Thirteen push buttons on a cabinet's controller must each press a small switch on the board and keep water out of the front. Taking the board's face as zero, the front frame's inner face is at 8.9 mm and its outer face at 11.4 mm, with a 15.6 mm hole for the button. The switch below may stand up to 5.3 mm high, and neighbouring buttons are as close as 20 mm. Fingers press them, sometimes with gloves, in a plant room of up to 40 °C. With 600 controllers a year that makes 7,800, in three colours.

One soft piece can be button, return spring and seal together, so the key is moulded in silicone, with the colour in the material.

A skirt 18.2 mm across stands on the board and leaves 1.8 mm to the next key. Its upper rim carries a bead that rises to 9.2 mm. The frame's face is at 8.9, so the bead is squeezed 0.3 mm and seals round the hole.

The button itself is 15 mm across, 0.3 mm clear of the hole all round, and stands 1.2 mm proud, or at least 0.9 mm once the bead is squeezed, so that a gloved finger finds it. A ring 1 mm thick joins it to the skirt, and the soft rubber round it yields when the key is pressed.

Inside, a post 3.6 mm thick ends at 5.8 mm, so that it stays off the switch until someone presses. The squeeze on the bead also shortens the soft skirt, and the button sinks with it by up to 0.3 mm. The post then ends at 5.5 mm, which leaves at least 0.2 mm of air over a 5.3 mm switch. A post that ended at 5.4 mm would sink to 5.1 mm, and lean on that switch by 0.2 mm. When the shorter post meets the switch, the button still stands 0.7 mm proud.

The model, in CadQuery:

```python
"""Key. A hollow rubber button: its skirt stands on the board, its lip seals on the bezel, and its post presses a tact switch."""

import cadquery as cq

BEZEL_H = 14
BEZEL_WALL = 2.5
BEZEL_SEAL = 1
BOARD_T = 1.6
MAIN_BOARD_Z = 2
KEY_D = 15

KEY_ROOM = BEZEL_SEAL + BEZEL_H - BEZEL_WALL - MAIN_BOARD_Z - BOARD_T  # from the board to the bezel's inside

top, r = KEY_ROOM + BEZEL_WALL + 1.2, KEY_D / 2
key = (
    cq.Workplane("XZ")
    .polyline([(r + 0.4, 0), (r + 1.6, 0), (r + 1.4, KEY_ROOM), (r + 0.9, KEY_ROOM + 0.3), (r + 0.4, KEY_ROOM), (r, KEY_ROOM), (r - 0.1, top), (0, top),
               (0, 5.8), (1.8, 5.8), (2, top - 2), (r - 1.7, top - 2), (r - 1.6, KEY_ROOM - 1), (r + 0.2, KEY_ROOM - 1)])
    .close()
    .revolve(360, (0, 0, 0), (0, 1, 0))
    .faces(">Z").edges().fillet(1)
)

result = key
```
